This is the top skin of a robotic mower's keypad: people press five keys through it, often with wet or dirty fingers.

It lies in a recess 104 x 75 mm, 1 mm deep, with 7.5 mm corners. From the recess's centre, x along the long side:
- key openings in the floor, 11 mm across: x 12.5 at y -16, 0 and 16; x 25.5 at y ±16
- lamp lenses, 3.8 mm across and 0.6 high, standing on the floor: x -4.5 and 5.5, at y ±28
- a stop button 40 mm across, moving up and down in a well 41.2 mm wide: x -18.5, y 0

Nothing may drag on the stop button. Sun and rain all season; 20,000 a year.

The skin must close the five key openings and still give under a finger, so it is one plain sheet across them, 0.15 mm thick. Over an 11 mm opening PET that thin bends easily and springs back. Plain PET film turns brittle in sun all season, and would crack over the keys and let the rain in. The sheet is therefore a UV-stabilised grade of PET for outdoor use, which bends just as easily at this thickness.

Its outline is 103.4 x 74.4 mm, which leaves 0.3 mm all round in the recess. It can be laid in by hand without its edge riding up, and it lies well under the recess's rim, where a fingernail can't easily lift it.

The stop button gets a 42 mm hole. That is 1 mm clear of the button all round and just outside the well's edge, so no loose lip can catch the moving cap. The lamp lenses stand higher than the sheet and come through 4 mm holes, with 0.1 mm round each.

All of this is flat, so the membrane is die-cut from sheet in one stroke. Adhesive holds it to the recess's floor.

The model, in FreeCAD:

```python
"""Keypad membrane, of UV-stabilised PET film for outdoor use. The recess's centre lies at x = -151.5, y = 0, and its floor at z = 0."""

import FreeCAD as App
import Part
from FreeCAD import Vector

TOWER = [(-206, 40, 10), (-97, 40, 10)]
KEY_LAMPS = [(-156, -28), (-156, 28), (-146, -28), (-146, 28)]
STOP_X = -170
STOP_D = 40


def block(corners, z0, z1, grow=0.0):
    """A prism on a rounded rectangle, symmetric about y = 0, with its outline moved outward by grow."""
    (x0, y, r), (x1, _, _) = corners
    box = Part.makeBox(x1 - x0 + 2 * grow, 2 * (y + grow), z1 - z0, Vector(x0 - grow, -y - grow, z0))
    uprights = [e for e in box.Edges if abs(e.CenterOfMass.z - (z0 + z1) / 2) < 1e-4]
    return box.makeFillet(r + grow, uprights)


membrane = block(TOWER, 0, 0.15, -2.8)  # it flexes over the keys
holes = [Part.makeCylinder(STOP_D / 2 + 1, 2, Vector(STOP_X, 0, -1))]
holes += [Part.makeCylinder(2, 2, Vector(x, y, -1)) for x, y in KEY_LAMPS]
membrane = membrane.cut(holes)

result = membrane
Part.show(result)
```
